A 300 mm square column with 8 mm walls stands on a turning table and must come off again. This part joins them; 120 a year.

Datum: slew axis, x toward the arm.

- Table threads, M16: (±92, ±285), (±205, ±205), (285, ±92), (−285, ±150). Two Ø10 dowels at (0, ±290).
- A skirt, Ø692 inside, surrounds it.
- Cables rise through Ø250 in the middle.
- A gearbox plate, 200 wide, lies on the table from x = −207 outward and slides 3 mm each way.
- A striker fills the rim from x = 330, 28 wide there and 51 at x = 388.
- Bearing screws below, on Ø430, are reached at 22.5° and 90°.
- A bracket above needs four M12 at (282 ± 18, ±16).
- Loads: 5.5 kN m tilt, up to 11 in a brake stop; 2.6 kN m twist.
- The column's rail seats are later machined from this part.

The part is both a joint and the column's machining datum, so it has to stay flat through welding. It is cut by laser from S355, finished as a loose plate 22 mm thick, and bolted to a thick jig plate while it is welded and stress-relieved.

The disc is Ø688 mm, 2 mm clear of the skirt all round. It is cut out for the gearbox plate with 3 mm to slide on each side, and for the striker with 2 mm.

Twelve M16 screws sit in counterbores 10 mm deep, with 12 mm of plate under their heads. Under 11 kN m the screws on the pulled side see about 6 kN each at most, small beside their preload. One dowel has a round hole, the other a slot 13 mm long that points at the first, so their distance need not match exactly. Two Ø22 holes give access to the bearing's screws.

The part in CadQuery (millimetres):

```python
"""Column foot."""

import math
import cadquery as cq

CLEAR = {3: 3.4, 4: 4.5, 5: 5.5, 6: 6.6, 8: 9, 10: 11, 12: 13.5, 16: 17.5, 20: 22}
COUNTERBORE = {6: 11, 8: 15, 10: 18, 12: 20, 16: 26}
DOWEL_IN = {6: 11, 10: 16}  # depth of a dowel's hole
DOWEL_SLOT = 3  # of two dowels far apart, the second has so much play toward the first


def polar(r, angle):
    return r * math.cos(math.radians(angle)), r * math.sin(math.radians(angle))


def corners(x, y):
    return [(-x, -y), (x, -y), (x, y), (-x, y)]


def shifted(points, dx=0, dy=0):
    return [(x + dx, y + dy) for x, y in points]


OUTER_PCD = 430
SKIRT_D = 700
SKIRT_T = 4
TABLE_D = SKIRT_D - 2 * SKIRT_T
CABLE_WAY = 250
ACCESS, ACCESS_D = [polar(OUTER_PCD / 2, angle) for angle in (22.5, 90)], 22  # between them they pass over every screw of the outer race
SLEW_PLATE_FROM = -207
SLEW_PLATE_W = 200
SLEW_PLATE_PLAY = 3
FOOT_D, FOOT_T, FOOT_SINK = TABLE_D - 4, 22, 10
FOOT_BOLTS = corners(92, 285) + corners(205, 205) + [(285, -92), (285, 92), (-285, -150), (-285, 150)]  # M16
FOOT_DOWELS = [(0, 290), (0, -290)]
STOP_SCREWS = shifted(corners(18, 16), 282)  # M12
STRIKER_FROM = 330
STRIKER_TO = 388
STRIKER_ROOT = 28
STRIKER_FLANK = 11


def dowel_holes(body, dowels, d):
    """Reamed from below, with a smaller hole on through to knock the dowel out; the second is a slot that lies toward the first."""
    (x0, y0), (x, y) = dowels
    angle = math.degrees(math.atan2(y - y0, x - x0))
    return (
        body.copyWorkplane(cq.Workplane("XY"))
        .pushPoints([(x0, y0)]).circle(d / 2).cutBlind(DOWEL_IN[d])
        .pushPoints([(x, y)]).slot2D(d + DOWEL_SLOT, d, angle).cutBlind(DOWEL_IN[d])
        .pushPoints(dowels).circle((d - 1) / 2).cutBlind(FOOT_T)
    )


def striker_outline(grow=0):
    root = STRIKER_ROOT / 2 + grow
    tip = root + (STRIKER_TO - STRIKER_FROM) * math.tan(math.radians(STRIKER_FLANK))
    return [(STRIKER_FROM - grow, -root), (STRIKER_TO, -tip), (STRIKER_TO, tip), (STRIKER_FROM - grow, root)]


striker = cq.Workplane("XY").polyline(striker_outline(2)).close().extrude(FOOT_T)
slew_plate = (
    cq.Workplane("XY")
    .center(SLEW_PLATE_FROM - SLEW_PLATE_W / 2, 0)
    .rect(SLEW_PLATE_W + 2 * SLEW_PLATE_PLAY, SLEW_PLATE_W + 2 * SLEW_PLATE_PLAY)
    .extrude(FOOT_T)
    .edges("|Z")
    .fillet(12)
)

piece = (
    cq.Workplane("XY")
    .circle(FOOT_D / 2)
    .circle(CABLE_WAY / 2)
    .extrude(FOOT_T)
    .cut(striker)
    .cut(slew_plate)
    .copyWorkplane(cq.Workplane("XY", origin=(0, 0, FOOT_T)))
    .pushPoints(FOOT_BOLTS)
    .cboreHole(CLEAR[16], COUNTERBORE[16], FOOT_SINK)
    .pushPoints(STOP_SCREWS)
    .hole(12)
    .pushPoints(ACCESS)
    .hole(ACCESS_D)
)
piece = dowel_holes(piece, FOOT_DOWELS, 10)

result = piece
```
